Four inside corners of a robot gripper's frame need stiffening against racking in the horizontal plane.

- At each corner two aluminium profiles meet at 90°. Datum: the line where their upright faces meet.
- Each face has a horizontal slot 8 mm wide that takes M8 slot nuts. Both slots are at the same height.
- The faces extend 20 mm above the slot's centre line and 20 to 60 mm below it; the piece must stay within a band of 20 mm each way.
- An emergency stop puts up to 20 N m on the corner.
- A hexagon key must reach every screw after the frame is closed.
- 48 a year, with no dedicated tooling.

Without dies or moulds I mill a triangular block from 6061-T6 plate: legs of 45 mm with 4 mm blunt tips, and 35 mm high to stay inside the 40 mm band.

One M8 cap screw goes through each leg, 25 mm from the corner. If the gusset took the whole 20 N m, each screw would see 20 / 0.025 = 800 N while the corner is forced open. Forced shut, the gusset tips on the ends of its legs, only 45 - 25 = 20 mm from the screw, which makes 20 / 0.020 = 1000 N. Either is little for M8.

The 25 mm also keeps the screws apart. Both heads sit on 9 mm of metal and are 8 mm high, so one ends 17 mm from its face. The other head, 13 mm wide, begins at 25 - 6.5 = 18.5 mm, which leaves 1.5 mm. The counterbores run out through the sloping face, so a key goes straight in from the open side of the corner.

The part in build123d (millimetres):

```python
"""Gusset."""

import math
from collections import namedtuple
from build123d import *

LEFT = Vector(-1, 0, 0)
FRONT = Vector(0, -1, 0)
PITCH = {2.5: 0.45, 4: 0.7, 5: 0.8, 6: 1, 8: 1.25, 10: 1.25, 12: 1, 16: 1.5, 22: 1.5}
CLEARANCE = {4: 4.5, 5: 5.5, 6: 6.6, 8: 9, 10: 11, 12: 12.5, 16: 17.5}
COUNTERBORE = {4: 8, 5: 10, 6: 11, 8: 14}
RIVET_NUT = {4: (6, 10.5), 5: (7, 12)}  # hole and length of the flush blind rivet nuts
LEAD_IN = 0.4
DRILL_POINT = 118
GUSSET_LEG, GUSSET_TIP, GUSSET_H, GUSSET_HOLE, GUSSET_GRIP = 45, 4, 35, 25, 9
Bore = namedtuple("Bore", "kind size at along depth through seat")


def clear(size, at, along, depth, seat=0):
    """A clearance hole through `depth` for a screw of that size, counterbored `seat` deep."""
    return Bore("clear", size, Vector(at), along, depth, True, seat)


def mouth(bore):
    """The finished diameter behind the lead-in."""
    return RIVET_NUT[bore.size][0] if bore.kind == "riveted" else bore.size


def pilot(bore):
    """Diameter and depth of what is drilled first."""
    if bore.kind == "tapped":
        return round(bore.size - PITCH[bore.size] + 0.001, 1), bore.depth + 3 * PITCH[bore.size]
    if bore.kind == "reamed":
        return round(bore.size) - (0.2 if bore.size <= 13 else 0.25), bore.depth + 1.5
    return CLEARANCE[bore.size] if bore.kind == "clear" else mouth(bore), bore.depth


def point_length(d):
    return d / 2 / math.tan(math.radians(DRILL_POINT / 2))


def outline(plane, points):
    with BuildSketch(plane) as sketch:
        Polygon(*points, align=None)
    return sketch.sketch


def spin(points, mode=Mode.ADD):
    """Revolves a half section of (radius, z) about Z."""
    revolve(outline(Plane.XZ, points), Axis.Z, mode=mode)


def hole_shape(bore):
    d, deep = pilot(bore)
    if bore.kind == "clear":
        head = [(COUNTERBORE[bore.size] / 2, 0), (COUNTERBORE[bore.size] / 2, bore.seat), (d / 2, bore.seat)] if bore.seat else [(d / 2, 0)]
        wall = [*head, (d / 2, bore.depth), (0, bore.depth)]
    else:
        r = mouth(bore) / 2
        floor = [(0, bore.depth)] if bore.through else [(d / 2, bore.depth), (d / 2, deep), (0, deep + point_length(d))]
        wall = [(r + LEAD_IN, 0), (r, LEAD_IN), (r, bore.depth), *floor]
    with BuildPart() as hole:
        spin([(0, 0), *wall])
    return hole.part


def drill(bores):
    for bore in bores:
        add(Plane(bore.at, z_dir=bore.along) * hole_shape(bore), mode=Mode.SUBTRACT)


GUSSET_OUTLINE = [(0, 0), (GUSSET_LEG, 0), (GUSSET_LEG, GUSSET_TIP), (GUSSET_TIP, GUSSET_LEG), (0, GUSSET_LEG)]
GUSSET_MOUTH = GUSSET_LEG + GUSSET_TIP - GUSSET_HOLE + COUNTERBORE[8] / 2 + 1
GUSSET_HOLES = [
    clear(8, (GUSSET_HOLE, GUSSET_MOUTH, 0), FRONT, GUSSET_MOUTH, GUSSET_MOUTH - GUSSET_GRIP),
    clear(8, (GUSSET_MOUTH, GUSSET_HOLE, 0), LEFT, GUSSET_MOUTH, GUSSET_MOUTH - GUSSET_GRIP),
]

with BuildPart() as gusset:
    extrude(outline(Plane.XY, GUSSET_OUTLINE), GUSSET_H / 2, both=True)
    drill(GUSSET_HOLES)

result = gusset.part
```
